Each turn of a handwheel moves a rotary table by 4 degrees, and this dial shows the part of a turn. It rides on the handwheel's hub, 39.95 mm across and 31 mm long from the wheel's back. A fixed ring, 55 mm across, faces it 33 mm from the wheel's back. The ring has seven lines 5.5 degrees apart, made to split a two-minute division into six. Between hub end and ring lies a loose wave washer, 39.5 mm across, that needs centring. The operator must be able to set the dial to zero at any crank position with oily fingers, then fix it. The machine's table lies 28.5 mm from the axis. Production is 1,500 a year, for use among chips and coolant.

Four degrees are 240 minutes, so two-minute divisions make 120 ticks, 3 degrees apart. Every fifth is 6.5 mm long and the others 4.5 mm, for counting. With ticks alone, the 24 long ones are all alike and none shows zero, so the operator loses count once the dial has turned. They therefore carry engraved figures 2.5 mm high, from 0 to 230 minutes by tens, which rise as the handwheel turns clockwise. The widest figures take 5.2 mm of the 7.2 mm from one long tick to the next. At 55 mm diameter the ticks are 1.44 mm apart and flush with the fixed ring's lines, and the dial clears the machine's table by 1 mm.

It is a turned steel sleeve, with ticks scribed and figures engraved on an indexing fixture before chrome plating. The 40 mm bore slides on the hub with 0.05 mm play. The length of 32.5 mm leaves 0.25 mm at each end, so the dial rubs on neither neighbour, yet reaches past the hub and centres the wave washer.

One M4 set screw through the 7.5 mm wall holds it on the hub. At some crank positions the screw faces the machine's table and no key enters the 1 mm gap, so a dial that must be slackened can't be zeroed there. The screw, 6 mm long, therefore presses on a nylon plug 3 mm across and 1.5 mm thick, and the two just fill the wall. The screw is set at assembly, with threadlocker, so that the dial turns stiffly by hand and its drag then holds it. With 50 N on the plug and a friction of 0.1 on the oily hub, there and opposite, the drag is 2 x 0.1 x 50 x 20 = 200 Nmm. Fingers overcome it with about 7 N at the knurl, while the dial's own weight, nearly balanced, brings less than 1 Nmm. When the plug has worn, the crank is turned until a key reaches the screw, which is then set again. For oily fingers, the end next to the handwheel is knurled over 10.5 mm, set off from the scale by a narrow groove.

The model, in CadQuery:

```python
"""Dial. 120 ticks of two minutes, with figures by tens; the band beyond the groove is knurled.

z = 0 is the end at the fixed ring, 32.75 mm from the handwheel's back; z runs toward the handwheel.
"""

import cadquery as cq

EDGE = 0.5
TICK_W, TICK_DEPTH = 0.2, 0.15
DIAL_D, DIAL_L, DIAL_TICKS, DIAL_GROUPS, DIAL_SCREW = 55, 32.5, (6.5, 4.5, 4.5, 4.5, 4.5), 24, (19, 82)
KNURL_Z, KNURL_DEPTH, KNURL_TEETH, KNURL_GROOVE = 22, 0.3, 120, 0.7
HUB_D = 40
FIGURE_H, FIGURE_LINE, FIGURE_Z, FIGURE_STEP = 2.5, 0.3, 8.75, 4  # height, stroke, middle, degrees from digit to digit
# Middles of a digit's strokes, in half strokes toward its left and its foot, and the strokes of 0 to 9
STROKES = {"a": (0, -2), "b": (-1, -1), "c": (-1, 1), "d": (0, 2), "e": (1, 1), "f": (1, -1), "g": (0, 0)}
DIGITS = "abcdef", "bc", "abdeg", "abcdg", "bcfg", "acdfg", "acdefg", "abc", "abcdefg", "abcdfg"


def tick(length):
    """A tick: a vee in a cylinder."""
    vee = (-TICK_DEPTH, 0), (TICK_DEPTH, -TICK_W), (TICK_DEPTH, TICK_W)
    return cq.Workplane("XY").polyline(vee).close().extrude(length).val()


def digit(letters):
    """A digit of straight strokes at angle 0, with its top toward the ticks."""
    side, out = (FIGURE_H - FIGURE_LINE) / 2, cq.Workplane("XY")
    for letter in letters:
        left, down = STROKES[letter]
        across, along = (FIGURE_LINE, side + FIGURE_LINE) if left else (side + FIGURE_LINE, FIGURE_LINE)
        stroke = cq.Workplane("XY").box(2 * TICK_DEPTH, across, along)
        out = out.union(stroke.translate((DIAL_D / 2, left * side / 2, FIGURE_Z + down * side / 2)))
    return out


r = DIAL_D / 2
dial = (
    cq.Workplane("XZ")
    .polyline([
        (HUB_D / 2, 0), (r, 0), (r, KNURL_Z - 1), (r - KNURL_GROOVE, KNURL_Z - 1), (r - KNURL_GROOVE, KNURL_Z),
        (r, KNURL_Z), (r, DIAL_L - 1), (r - 1, DIAL_L), (HUB_D / 2 + EDGE, DIAL_L), (HUB_D / 2, DIAL_L - EDGE),
    ])
    .close()
    .revolve(360, (0, 0, 0), (0, 1, 0))
)

# M4; the set screw, 6 long, presses on a nylon plug 3 across and 1.5 thick
screw = (
    cq.Workplane("ZX")
    .center(DIAL_SCREW[0], 0)
    .circle(2)
    .extrude(r)
    .rotate((0, 0, 0), (0, 0, 1), DIAL_SCREW[1] - 90)
)
dial = dial.cut(screw)

# the knurl leans, so its vee is extruded askew
lean = cq.Vector(0, 0.3, 1).normalized() * ((DIAL_L - KNURL_Z) / 2 + 0.8)
outline = cq.Wire.makePolygon(
    [cq.Vector(*p) for p in ((-KNURL_DEPTH, 0, 0), (0.2, -0.5, 0), (0.2, 0.5, 0))], close=True
)
vee = cq.Solid.extrudeLinear(outline, [], lean * 2).translate(cq.Vector(0, 0, (KNURL_Z + DIAL_L) / 2) - lean)
dial = dial.cut(cq.Workplane("XY").polarArray(r, 0, 360, KNURL_TEETH).eachpoint(vee))

for k, length in enumerate(DIAL_TICKS):
    turn = k * 360 / DIAL_GROUPS / len(DIAL_TICKS)
    dial = dial.cut(cq.Workplane("XY").polarArray(r, turn, 360, DIAL_GROUPS).eachpoint(tick(length)))

# figures at the long ticks, in minutes; they rise as the handwheel turns clockwise
digits, figures = [digit(letters) for letters in DIGITS], cq.Workplane("XY")
for k in range(DIAL_GROUPS):
    number = str(10 * k)
    for place, name in enumerate(number):
        turn = k * 360 / DIAL_GROUPS + ((len(number) - 1) / 2 - place) * FIGURE_STEP
        figures.add(digits[int(name)].rotate((0, 0, 0), (0, 0, 1), turn))
dial = dial.cut(figures)

result = dial
```
